A labeling machine presses labels onto cartons with a sprung pad. Two parallel posts guide the pad as it gives way, and keep it from being pushed off by its spring.

From the post's front end, working backward:

- The pad's back plate has a Ø6 seat, 3 mm deep, with a 3.4 mm hole through on the same axis.
- Then come 29 mm of free travel.
- Then a linear ball bushing, bore 6, 35 mm long, fixed to the machine.
- Behind the bushing a soft washer, 6 × 11 × 1 mm, rides on the post and cushions the return. The post must retain it.
- Another part passes 7 mm from the post's axis there.

Contact force is up to 31 N, at worst 50 mm to one side of the plane through both posts. The pad must come off for repair. Make 200 a year.

Since balls run on it, the post is hardened shafting, hard-chromed and baked, then ground to 5.98 mm over the chrome.

Its length is the stack: 3 in the seat + 29 of travel + 35 of bushing + 1 of washer puts the retaining groove at 68 mm, and 3 mm more from there makes 71. The groove is 0.75 wide and 5 mm in diameter, for a standard E-clip. With an 11 mm outside diameter the clip passes the neighbouring part by 1.5 mm, and it comes off with a simple tool.

The front end is tapped M3, 9 mm deep, so that a screw through the pad's back plate pulls the post into its seat.

Off-centre contact bends both posts: 31 × 50 / 2 = 775 N mm each. Where the thread hollows the post, the section modulus is about 20 mm³, which gives 39 MPa. Chamfers of 0.5 mm on both ends help it into the seat and past the balls.

The model, in CadQuery:

```python
"""Pad post. z = 0 bears on its seat in the pad's back."""

import cadquery as cq

PITCH = {3: 0.5, 4: 0.7, 5: 0.8, 6: 1, 8: 1.25, 12: 1.75, 16: 2}
CORE = {3: 2.5, 4: 3.3, 5: 4.2, 6: 5, 8: 6.8, 12: 10.2, 16: 14}
LEAD_IN = 0.5
LOCATING = 0.02
HEAD_T = 12
PICK_H = 31
CUSHION_X = HEAD_T + PICK_H
CUSHION_T = 8
BACK_X = 85
PAD_POST_D, PAD_POST_SEAT, PAD_POST_THREAD, PAD_POST_TIP = 6, 3, 9, 3
PAD_BUSH_L = 35
PAD_BUSH_RIM = 5
CLIP_D = 5
CLIP_GROOVE = 0.75
BUMPER_T = 1
CUSHION = BACK_X - (CUSHION_X + CUSHION_T + PAD_BUSH_RIM)
CLIP_Z = PAD_POST_SEAT + CUSHION + PAD_BUSH_L + BUMPER_T

groove = (
    cq.Workplane("XY")
    .workplane(offset=CLIP_Z)
    .circle(PAD_POST_D)
    .circle(CLIP_D / 2)
    .extrude(CLIP_GROOVE)
)

post = (
    cq.Workplane("XY")
    .circle((PAD_POST_D - LOCATING) / 2)
    .extrude(CLIP_Z + PAD_POST_TIP)
    .edges("%CIRCLE")
    .chamfer(LEAD_IN)
    .cut(groove)
    .faces("<Z")
    .workplane(origin=(0, 0, 0))
    .hole(3, PAD_POST_THREAD)
    .faces("<Z")
    .workplane(origin=(0, 0, 0))
    .hole(CORE[3], PAD_POST_THREAD + 3 * PITCH[3])
)

result = post
```
